A safety scanner of 0.8 kg hangs head down in the nose of a floor vehicle. This part carries it and shields its window from knocks from below and in front. Positions in mm: x from the middle, y from the bumper's face, z from the floor.

- Scanner: flat back at y 196 with four M5 threads at x ±40, z 150 and 205; underside at z 128, its rear edge rounded to radius 5; round front of radius 60 about y 147.
- Support: a flat pad at z 119. Four M5 screws come up through it at x ±30, y 125 and 155.
- Room: 156 wide between moving bumper parts; a wall at y 206, with the rear screw heads (3 high) in front of it.
- Keep the window's view free.
- The scanner must keep its aim after a kick. 200 needed a year.

The scanner's back and its support are at right angles, so one bent plate does the job: S235, 5 mm thick, laser-cut with a single bend. A thinner sheet would hold 0.8 kg, but the foot is also the bumper for the window, and the aim must survive a kick.

The foot lies on the pad from z 119 to 124, which leaves 4 mm under the scanner. Its front is a half circle of radius 66 mm about the scanner's own centre, so it stands 6 mm beyond the housing at the front and sides and takes a knock first, while staying below the window's view. At 132 mm wide it clears the bumper.

The back plate ends at y 201, leaving 5 mm for screw heads 3 mm high, and rises to z 215 above the upper screws. The foot is tapped M5, so the pad screws need no nuts under the scanner. The scanner's own screws pass through 5.5 mm holes.

The part in CadQuery (millimetres):

```python
"""Scanner bracket. The scanner hangs head down on its back plate; the round foot guards the window."""

import cadquery as cq

TOP = 290
WALL = 5
SHELF_Z = 113
SCANNER_Y = 147
SCANNER_BACK = 196
GUARD_R = 66
GUARD_TOP = 215
PAD_T = 6
SCANNER_SCREWS = [(x, z) for x in (-40, 40) for z in (150, 205)]
PAD_SCREWS = [(x, y) for x in (-30, 30) for y in (125, 155)]
CLEAR_HOLE = {3: 3.4, 4: 4.5, 5: 5.5, 6: 6.6, 8: 9}  # ISO 273

foot, back = SHELF_Z + PAD_T, SCANNER_BACK + WALL
front = SCANNER_Y - GUARD_R - 1
bend_r = 1.3 * WALL

part = (
    cq.Workplane("YZ")
    .polyline([
        (front, foot),
        (back, foot),
        (back, GUARD_TOP),
        (SCANNER_BACK, GUARD_TOP),
        (SCANNER_BACK, foot + WALL),
        (front, foot + WALL),
    ])
    .close()
    .extrude(GUARD_R, both=True)
)
part = part.edges(cq.selectors.NearestToPointSelector((0, SCANNER_BACK, foot + WALL))).fillet(bend_r)
part = part.edges(cq.selectors.NearestToPointSelector((0, back, foot))).fillet(bend_r + WALL)

outline = (
    cq.Workplane("XY")
    .moveTo(-GUARD_R, SCANNER_Y)
    .threePointArc((0, SCANNER_Y - GUARD_R), (GUARD_R, SCANNER_Y))
    .lineTo(GUARD_R, SCANNER_Y + GUARD_R)
    .lineTo(-GUARD_R, SCANNER_Y + GUARD_R)
    .close()
    .extrude(TOP)
)
pad_holes = (
    cq.Workplane("XY", origin=(0, 0, foot))
    .pushPoints(PAD_SCREWS)
    .circle(5 / 2)
    .extrude(WALL)
)
scanner_holes = (
    cq.Workplane("XZ", origin=(0, back, 0))
    .pushPoints(SCANNER_SCREWS)
    .circle(CLEAR_HOLE[5] / 2)
    .extrude(WALL)
)

result = part.intersect(outline).cut(pad_holes).cut(scanner_holes)
```
